Everything in an axle clamp hangs from this piece: the air cylinder stands on it, two side plates with the jaws hang from it, and one hanger tube carries it.

The datum is the cylinder's axis at its front face, which rests on top. The cylinder is 75 mm square, with a 45 mm collar 27 mm long pointing down and four M8 screws on a 56.5 mm square. The hanger, a 63.5 mm square steel tube, stands on top with its axis at x = -85. The side plates are parallel to x, with inner faces 76.2 mm apart. Each is held by two M8 screws at x = ±48, 9.5 mm below the cylinder's face, which reach 15.5 mm beyond the plate. The side plates end at x = 62.

The cylinder pushes with 1.87 kN. If one clamp takes a whole axle, 1.6 kN hangs on it. Two per machine, 20 a year.

The hanger stands beside the cylinder, so the load has to cross from x = 0 to the tube's near wall at -53. That is 1.6 kN x 53 mm = 85 N·m. A flat of 76.2 x 19.05 mm has a section modulus of 4,610 mm³, and so sees about 18 N/mm² there, and 30 beside the cylinder's hole, clamping force included.

That flat is stock S235 and already as wide as the gap between the side plates, so its edges serve as their seats. It is sawn to 187 mm, from x = -125 to 62: level with the side plates at one end, and 8 mm beyond the hanger at the other for the weld.

The 45 mm hole is milled, because the cylinder's collar centres in it; a small chamfer leads the collar in. Four 9 mm holes take the cylinder's screws. The side threads are M8, 18 mm deep at half thickness, and pass 11 mm clear of those holes.

The part in CadQuery (millimetres):

```python
"""Clamp head."""

import cadquery as cq

SIDES = (-1, 1)

T19 = 19.05
THREAD_PITCH = {4: 0.7, 5: 0.8, 6: 1, 8: 1.25, 10: 1.5, 12: 1.75, 16: 2, 20: 2.5}
TAP_DRILL = {4: 3.3, 5: 4.2, 6: 5, 8: 6.8, 10: 8.5, 12: 10.2, 16: 14}
CLEAR = {4: 4.5, 5: 5.5, 6: 6.6, 8: 9, 10: 11, 12: 13.5, 16: 17.5, 20: 22}
LEAD_IN = 0.5
HEAD_W, HEAD_H = 76.2, T19
HEAD_X, CHEEK_SCREWS = (-125, 62), (-48, 48)
AIR_TG = 56.5  # spacing of the four screws, both ends
AIR_B = 45  # centring collar diameter d11, both ends


def tap_blind(body, side, d, depth):
    """Tapped holes in one cheek, from its face inwards."""
    cheek = cq.Workplane("XZ", origin=(0, side * HEAD_W / 2, -HEAD_H / 2))
    spots = [(x, 0) for x in CHEEK_SCREWS]
    thread = cheek.pushPoints(spots).circle(d / 2).extrude(side * depth)
    core = (
        cheek.pushPoints(spots)
        .circle(TAP_DRILL[d] / 2)
        .extrude(side * (depth + 3 * THREAD_PITCH[d]))
    )
    return body.cut(thread).cut(core)


part = (
    cq.Workplane("XY", origin=(sum(HEAD_X) / 2, 0, -HEAD_H))
    .box(HEAD_X[1] - HEAD_X[0], HEAD_W, HEAD_H, centered=(True, True, False))
    .faces(">Z")
    .workplane(origin=(0, 0, 0))
    .hole(AIR_B)
    .faces(">Z")
    .edges("%CIRCLE")
    .chamfer(LEAD_IN)
    .faces(">Z")
    .workplane(origin=(0, 0, 0))
    .rarray(AIR_TG, AIR_TG, 2, 2)  # ISO 15552
    .hole(CLEAR[8])
)
for side in SIDES:
    part = tap_blind(part, side, 8, 18)

result = part
```
